Between a linear guide's block and the slider above it, a piece is needed that carries 392 N down and 35 N m of pitch while a ball nut runs through it, 400 a year, indoors. With the datum at the middle of the guide block's top (x along travel, z up, mm), the block's steel body is 44 wide and 67 long, tapped M5 × 6 deep at x ±25, y ±16; the 34 nut lies on z 20 from x −45 to 2; and the slider seats at z 19 with M5 screws at x ±20, y ±28 and 4 mm dowels at x 0, y ±28, its own end filling x −45 to −33. A sensor flag mounts at y −35 with M3 at x ±5.5, z 6, and fixed sensors below reach up to z −6.5.

Guide and nut leave little height: a 35 mm trough for the nut comes within 2.5 mm of the block's top. That calls for 6061-T6, milled from flat bar, with the block's seat, its shoulder and the dowel holes cut in one set-up.

The guide's screws stand on 5 mm of metal, so an M5 × 10 enters its 6 mm thread by 5 mm. Their 10 mm counterbores suit low button heads; a cap head would touch the nut.

Lips 5 mm deep hold the block and still pass 1.5 mm above the sensors. One lip is the datum shoulder, and two M3 screws through the other push the block against it across 0.5 mm of play. Pitch reaches the slider's screws as 35 / 0.040 = 880 N, shared by two M5. The piece is 70 mm wide, which puts its side at the flag's plane, and it starts 0.5 mm clear of the slider's end.

CAD program (build123d, mm):

```python
"""Saddle. x and y are the brief's; z = 0 lies 41 mm below the guide block's top, so the brief's z 0 is z 41 here."""

from dataclasses import dataclass
from build123d import *

SCREW_Z = 61
RAIL_Z = 11
GUIDE_W = 44
GUIDE_H = 30
GUIDE_STEEL_L = 67
GUIDE_HOLES = (50, 32)
GUIDE_TOP = RAIL_Z + GUIDE_H
SLIDER_L = 90
SPLIT_Z = 60  # between slider and saddle
NUT_WAY_D = 35  # the nut centres itself on the screw before it is tightened
KEEL_L = 12
TIE_HOLES = (40, 56)
SADDLE_W, SADDLE_STEP_L, SADDLE_STEP_Z = 70, 18, 51
SADDLE_X = KEEL_L + 0.5 - SLIDER_L / 2  # its -x end, clear of the slider's own end, which is KEEL_L long
SADDLE_LIP, SADDLE_PLAY = 5, 0.5  # the near lip is the HSR20 block's datum shoulder; the play is all at the far one
PUSH_PITCH = 40
PUSH_Z = GUIDE_TOP - 2
SADDLE_Z = GUIDE_TOP - SADDLE_LIP
SADDLE_GRIP = 5  # under the heads of the screws into the block, so that their tips stay clear of its threads' ends
FLAG_SCREW_PITCH = 11
FLAG_SCREW_Z = 47
PITCH = {2: 0.4, 3: 0.5, 4: 0.7, 5: 0.8, 6: 1}
CLEARANCE = {2: 2.4, 3: 3.4, 4: 4.5, 5: 5.5, 6: 6.6}
DOWEL_TIGHT = 3.98
REAM_STOCK = 0.2
EDGE = 0.3
BACK = (0, 1, 0)
FRONT = (0, -1, 0)
UP = (0, 0, 1)
DOWN = (0, 0, -1)


@dataclass(frozen=True)
class Holes:
    """Like holes in one face. depth: of the thread or reamed length, or the wall if they go through. sink: counterbore, across and deep."""

    name: str
    mouths: list
    into: tuple
    d: float
    depth: float
    kind: str = "drill"
    through: bool = True
    sink: tuple = (0, 0)

    @property
    def drill_d(self):
        return {"tap": round(self.d - PITCH.get(self.d, 0), 1), "ream": round(self.d) - REAM_STOCK, "drill": self.d}[self.kind]

    @property
    def drill_depth(self):
        return self.depth + (0 if self.through else 3 * PITCH[self.d] if self.kind == "tap" else 1)

    def section(self):
        """Half the section, as radius and depth."""
        r, (sink_d, sink_depth) = self.d / 2, self.sink
        if sink_d:
            mouth = [(sink_d / 2, 0), (sink_d / 2, sink_depth), (r, sink_depth)]
        else:
            mouth = [(r, 0)] if self.kind == "drill" else [(r + EDGE, 0), (r, EDGE)]
        core = self.drill_d / 2
        end = [(0, self.depth)] if self.through else [(core, self.depth), (core, self.drill_depth), (0, self.drill_depth + 0.6 * core)]
        return [(0, 0), *mouth, (r, self.depth), *end]

    def seats(self, place=Location(), lift=0):
        """Where the screws' heads bear once the piece stands at place, each with z out of its hole."""
        way = Vector(self.into)
        return [place * Location(Plane(Vector(p) + way * (self.sink[1] - lift), z_dir=-way)) for p in self.mouths]

    def threads(self):
        return [thread(self.d, p, tuple(Vector(p) + Vector(self.into) * self.depth)) for p in self.mouths]


def tapped(name, mouths, into, d, depth, through=False, sink=(0, 0)):
    return Holes(name, mouths, into, d, depth, "tap", through, sink)


def clear(name, mouths, into, screw, wall, sink=(0, 0)):
    return Holes(name, mouths, into, CLEARANCE[screw], wall, sink=sink)


def thread(d, start, end, male=False, pitch=None):
    return {"male": male, "d": d, "pitch": pitch or PITCH[d], "from": list(start), "to": list(end)}


def pair(pitch, middle=0):
    return (middle - pitch / 2, middle + pitch / 2)


def grid(a, b):
    return [(u, v) for u in pair(a) for v in pair(b)]


def on_y(y, points):
    return [(x, y, z) for x, z in points]


def on_z(z, points):
    return [(x, y, z) for x, y in points]


def outline(corners):
    """A face through corners (u, v) or (u, v, radius)."""
    with BuildSketch() as face:
        with BuildLine():
            Polyline([c[:2] for c in corners], close=True)
        make_face()
        for r in {c[2] for c in corners if len(c) > 2 and c[2]}:
            spots = [Vector(c[:2]) for c in corners if len(c) > 2 and c[2] == r]
            fillet([v for v in face.vertices() if any((Vector(v) - s).length < 1e-4 for s in spots)], r)
    return face.sketch


def turned(section):
    """A solid of revolution about z through (radius, z)."""
    with BuildPart() as solid:
        revolve(Plane.XZ * outline(section), Axis.Z)
    return solid.part


def drill(*groups):
    """Cuts the holes in the piece that is being built."""
    for holes in groups:
        tool = turned(holes.section())
        with Locations(*(Plane(p, z_dir=holes.into) for p in holes.mouths)):
            add(tool, mode=Mode.SUBTRACT)


TIE_DOWELS = [(0, y) for y in pair(TIE_HOLES[1])]
FLAG_SCREWS = [(x, FLAG_SCREW_Z) for x in pair(FLAG_SCREW_PITCH)]
SADDLE_GUIDE = clear("guide screws", on_z(SPLIT_Z, grid(*GUIDE_HOLES)), DOWN, 5, SPLIT_Z - GUIDE_TOP, (10, SPLIT_Z - GUIDE_TOP - SADDLE_GRIP))
SADDLE_TIES = tapped("slider screws", on_z(SPLIT_Z, grid(*TIE_HOLES)), DOWN, 5, 12)
SADDLE_DOWELS = Holes("slider dowels", on_z(SPLIT_Z, TIE_DOWELS), DOWN, DOWEL_TIGHT, SPLIT_Z - SADDLE_Z, "ream")
SADDLE_PUSH = tapped("push screws", [(x, SADDLE_W / 2, PUSH_Z) for x in pair(PUSH_PITCH)], FRONT, 3, (SADDLE_W - GUIDE_W) / 2 - SADDLE_PLAY, through=True)
SADDLE_FLAG = tapped("flag screws", on_y(-SADDLE_W / 2, FLAG_SCREWS), BACK, 3, 6)


def saddle_plan():
    return outline([(SADDLE_X, -SADDLE_W / 2), (SLIDER_L / 2, -SADDLE_W / 2), (SLIDER_L / 2, SADDLE_W / 2), (SADDLE_X, SADDLE_W / 2)])


with BuildPart() as saddle:
    extrude(Plane.XY.offset(SADDLE_Z) * saddle_plan(), SPLIT_Z - SADDLE_Z, dir=UP)
    with BuildSketch(Plane.YZ):  # trough for the nut
        with Locations((0, SCREW_Z)):
            Circle(NUT_WAY_D / 2)
    extrude(amount=SLIDER_L / 2, both=True, mode=Mode.SUBTRACT)
    with Locations((SLIDER_L / 2, 0, SADDLE_STEP_Z)):
        Box(SADDLE_STEP_L, SADDLE_W, SPLIT_Z - SADDLE_STEP_Z, align=(Align.MAX, Align.CENTER, Align.MIN), mode=Mode.SUBTRACT)
    with Locations((SADDLE_X, -GUIDE_W / 2, SADDLE_Z)):  # seat for the guide block
        Box(SLIDER_L, GUIDE_W + SADDLE_PLAY, SADDLE_LIP, align=Align.MIN, mode=Mode.SUBTRACT)
    with Locations((GUIDE_STEEL_L / 2, -SADDLE_W / 2, SADDLE_Z)):  # the lips end with the block's steel body
        Box(SLIDER_L / 2, SADDLE_W, SADDLE_LIP, align=Align.MIN, mode=Mode.SUBTRACT)
    drill(SADDLE_GUIDE, SADDLE_TIES, SADDLE_DOWELS, SADDLE_PUSH, SADDLE_FLAG)

result = saddle.part
```
